In a prosthetic finger's drive, a sliding nut pulls a brass link, and this part joins the two. When the link tears after an accident, a clinic drives the part out and fits a new one.
- The nut is round, 6.95 mm in diameter, and slides in a 7.0 mm bore. Nothing may stand out of it.
- A 2.0 mm hole crosses the nut through its axis. A slot 3.0 mm wide splits the nut there.
- The link's eye in the slot is 2.9 mm thick with a 2.1 mm hole, and must swing freely by up to 12° each way.
- The joint carries 380 N in use. It must still hold at 1,050 N, where the link tears.
- It must not work loose, and there is no room for a head or clip.
- Four in each hand, 1,200 a year.

With no room for a head or clip, the fit has to do the holding. The pin is 2.01 mm in diameter, with limits of 2.008 and 2.010 mm, and it leaves 0.09 mm of play in the link's eye. A press of 0.03 mm in the nut's two walls would be about three times too heavy: it is 1.5% of the diameter, and the nut's nickel silver yields well below 0.5%. The first pin would leave the hole stretched, and a clinic's new pin would have less to grip. The nut's designer is asked for a hole reamed and gauged to between 2.000 and 2.006 mm, for a press of 0.002 to 0.010 mm; an ordinary reamed hole may measure 2.010 mm and leave none. The tightest pair, at 0.5%, still yields a thin skin round the hole, but the metal behind it springs back: by estimate the hole stays 0.001 to 0.002 mm wider, and a new pin still grips. So small an interference needs a close diameter, so the pin is turned from stainless 303 and then ground.

It is 6 mm long. Its ends lie 3.0 mm from the nut's axis, while the nut's surface beside the hole is 3.3 mm out, so the pin stays 0.3 mm below the sliding face.

One end tapers to 1.7 mm over the last 0.6 mm. That finds the hole, passes the eye and starts the press without cutting the nut.

Two sections of 3.17 mm² share the load: 60 MPa in shear at 380 N, and 166 MPa when the link tears at 1,050 N.

The model, in build123d:

```python
"""Taper pin."""

from build123d import *

TAPER_PIN_PRESS = 0.01  # at most, in the nut's reamed hole; the pin is ground to between 2.008 and 2.010
SMALL_PIN = 2


def outline(points, radius=0):
    """The face inside a polygon, its corners rounded."""
    if sum(a[0] * b[1] - a[1] * b[0] for a, b in zip(points, points[1:] + points[:1])) < 0:
        points = points[::-1]
    face = Face(Wire.make_polygon(points))
    return face.fillet_2d(radius, face.vertices()) if radius else face


def turned(*points):
    """Revolves a profile of diameters and heights about z."""
    revolve(Plane.XZ * outline([(d / 2, z) for d, z in points]), Axis.Z)


TAPER_PIN = [(0, 3), (SMALL_PIN - 0.3, 3), (SMALL_PIN + TAPER_PIN_PRESS, 2.4), (SMALL_PIN + TAPER_PIN_PRESS, -3), (0, -3)]

with BuildPart() as pin:
    turned(*TAPER_PIN)

result = pin.part
```
